- Purpose: pivot of a lift-off cabinet door, with three hinges in line, the outer two 860 apart.
- Datum: top of the lower knuckle, z = 0.
- Lower knuckle, fixed to the cabinet: rolled from 2.5 mm steel, bore 6, from z = -30 to 0. The pin must stay in it for good.
- Upper knuckle, on the door: bore 6.4, from z = 2 to 32. It turns on the pin, rests its weight on it and lifts off upwards.
- The shut door can rise 2 mm and must still be held.
- The door weighs about 9 kg, its centre 283 from the axis. With someone leaning 100 N on its free edge, one pin sees about 100 N sideways and up to 190 N down.
- Indoors, in a gutter that may carry drips.
- Quantity: 9,000 a year.

The pin has to grip below, turn above and carry weight between. A headed wire pin in C10C does all three without cutting, and 9,000 a year suits cold heading. It is zinc plated against the drips.

The collar, 10 x 2, is upset in the middle. It sets the 2 mm gap between the knuckles and carries the door. Below it, a 25 mm shank, straight-knurled to crests of 6.3, is driven into the 6 mm bore.

Above it, a plain 6 mm shank leaves 0.4 mm of play in the door's knuckle. It is 25 long, so 2 mm of lift hardly matters, and its tapered tip helps to find the bore. With the side load at the very tip, bending is 100 x 25 / 21.2 mm³ = 118 MPa, which this steel carries.

The model, in CadQuery:

```python
"""Hinge pin."""

import cadquery as cq

PIN_D, PIN_L, COLLAR_D, COLLAR_T = 6, 25, 10, 2
KNURL_D = 6.08  # mean diameter of a straight knurl whose crests are 6.3


def pin_profile():
    knurl, r, top = KNURL_D / 2, PIN_D / 2, COLLAR_T + PIN_L
    return [(0, -PIN_L), (knurl - 0.5, -PIN_L), (knurl, 1 - PIN_L), (knurl, 0), (COLLAR_D / 2, 0),
            (COLLAR_D / 2, COLLAR_T), (r, COLLAR_T), (r, top - 2), (r - 1, top), (0, top)]


pin = cq.Workplane("XZ").polyline(pin_profile()).close().revolve(360, (0, 0, 0), (0, 1, 0))

result = pin
```
